Four of these keys surround a round centre key on a toy robot's belly and glow from a lamp behind. Measure from the emblem's centre and from the back of the guide they slide in. Each opening is a quarter ring, from 7.45 to 19.05 mm in radius, with its straight sides 1.25 mm from the two centre lines. The four keys share one dome of 50 mm radius that tops out 16.5 mm in front of the guide's back. A switch 6 mm square lies 13 mm out on the diagonal. Its button ends 2 mm behind the guide's back; it clicks after 0.25 mm at 1.6 N and bottoms 0.1 mm later. The circuit board's face is 7 mm behind the guide's back. Small fingers press anywhere, and sometimes fists do. 400,000 a year.

The key must glow, click reliably and spare its switch from a fist. I injection mould it in clear blue ABS as a hollow cap, with side walls of 1.2 mm and a top of 1.4 mm, so that light gets through evenly.

A lip 1.5 mm wide along the outer arc stays behind the guide and keeps the key in. The parting line and the gate lie behind the guide too. The sides narrow by 0.6 degrees toward the front, and the crown's edge is rounded by 1 mm.

A 2.4 mm stem has a rubber pad glued to its end, 2.4 mm across, 1.5 mm thick and of 50 Shore A. The pad ends 0.3 mm short of the button, so errors smaller than that don't hold a switch down. The switch bottoms after 0.65 mm and what the pad gives. Three feet stand round the switch and land on the board after 1.05 mm, which leaves 0.4 mm to the pad.

The pad spares the switch from a fist. Stem and crown give only about 0.0025 mm per newton, so with a bare stem some 160 N (0.4 / 0.0025) would go through the switch before the feet land, and such switches commonly stand 30 to 50 N. Squeezed to a share s of its thickness, the pad pushes back with about 4.8 N x (1/s² - s), from a third of 3.2 MPa on 4.5 mm². It gives those 0.4 mm (s = 0.73) at under 6 N, so a firm finger already puts the feet on the board, and the board takes the rest of a blow. Where a switch sits 0.3 mm high, the pad must give 0.7 mm (s = 0.53) and does so at under 15 N; a pad 1 mm thick would need some 70 N.

At the click's 1.6 N the pad gives 0.15 mm, so the key clicks after 0.7 mm (0.3 + 0.25 + 0.15), and a switch that sits 0.3 mm low still clicks before the feet land. The pad is a piece of its own, and the model leaves it out.

The model, in CadQuery:

```python
"""Sector key. Built along z, from the back of the guide."""

import math
import cadquery as cq

PIN_DRAFT = math.tan(math.radians(0.6))  # on bosses and in bores
EMBLEM_R = 18.8
EMBLEM_Y = -49
KEY_GAP = 3
KEY_INNER, KEY_STEM_R, GUIDE_Y, KEY_PLAY = 7.7, 13, -32.5, 0.3  # play over the switch
KEY_CLICK, KEY_OVERTRAVEL = 0.25, 0.1  # the switch clicks, and then bottoms
KEY_PAD = 1.5  # thickness of the rubber pad glued to the stem's end
KEY_TRAVEL = KEY_CLICK + KEY_OVERTRAVEL
KEY_SPARE = 0.4  # left to the pad, so that a low switch clicks too; then the key's feet land on the board and spare the switch
MAIN_Y = -25.5
KEY_PLACES = [(0, 0)] + [(KEY_STEM_R * math.cos(math.radians(a)), KEY_STEM_R * math.sin(math.radians(a))) for a in (45, 135, 225, 315)]


def post(x, y, start, end, d, draft=PIN_DRAFT):
    """A round boss or core pin along z: d across at start, growing toward end by its draft."""
    far = d / 2 + draft * abs(end - start)
    return (
        cq.Workplane("XZ", origin=(x, y, 0))
        .polyline([(0, start), (d / 2, start), (far, end), (0, end)])
        .close()
        .revolve(360, (0, 0), (0, 1))
    )


def block(x, y, z, draft=PIN_DRAFT):
    """A box between two values each way, at size at the first z and growing from there by the draft."""
    return (
        cq.Workplane("XY", origin=((x[0] + x[1]) / 2, (y[0] + y[1]) / 2, z[0]))
        .rect(x[1] - x[0], y[1] - y[0])
        .extrude(z[1] - z[0], taper=-math.degrees(math.atan(draft)))
    )


def sector(grow=0, rim=0):
    """The outline of an emblem key, in the first quadrant."""
    corner = KEY_GAP / 2 - grow
    return (
        cq.Sketch()
        .circle(EMBLEM_R + grow + rim)
        .circle(KEY_INNER - grow, mode="s")
        .push([(corner + 20, corner + 20)])
        .rect(40, 40, mode="i")
        .reset()
        .vertices()
        .fillet(1.7 + grow)
        .reset()
    )


KEY_FOOT = GUIDE_Y - MAIN_Y + KEY_PLAY + KEY_TRAVEL + KEY_SPARE


def key_stem(x, y, top):
    """The stem that presses a tactile switch through its pad"""
    return post(x, y, GUIDE_Y - MAIN_Y + 5 + KEY_PLAY + KEY_PAD, top, 2.4)


high, dome, taper = GUIDE_Y - EMBLEM_Y, 50, math.degrees(PIN_DRAFT)


def crown(less):
    """The ball that domes the key's top"""
    return cq.Workplane(cq.Plane((0, 0, high - dome), (1, -1, 0), (0, 0, -1))).sphere(dome - less)


key = (
    cq.Workplane("XY", origin=(0, 0, -1.2))
    .placeSketch(sector())
    .extrude(high + 2, taper=taper)
    .intersect(crown(0))
    .faces("%SPHERE")
    .edges()
    .fillet(1)
)
key = key.union(cq.Workplane("XY").placeSketch(sector(0, 1.5)).extrude(-1.2))  # lip behind the guide

hollow = (
    cq.Workplane("XY", origin=(0, 0, -1.3))
    .placeSketch(sector(-1.2))
    .extrude(high + 2, taper=taper)
    .intersect(crown(1.4))
)
key = key.cut(hollow).union(key_stem(*KEY_PLACES[1], high - 2.5))

# three feet round the switch
wall, along, rim = (KEY_GAP / 2 + 0.07, KEY_GAP / 2 + 1.13), (10, 13), (EMBLEM_R + 0.4) * math.cos(math.radians(45))
for spans in ((wall, along), (along, wall)):
    key = key.union(block(*spans, (KEY_FOOT, -1.2)))
key = key.union(post(rim, rim, KEY_FOOT, -1.2, 1.8))

result = key
```
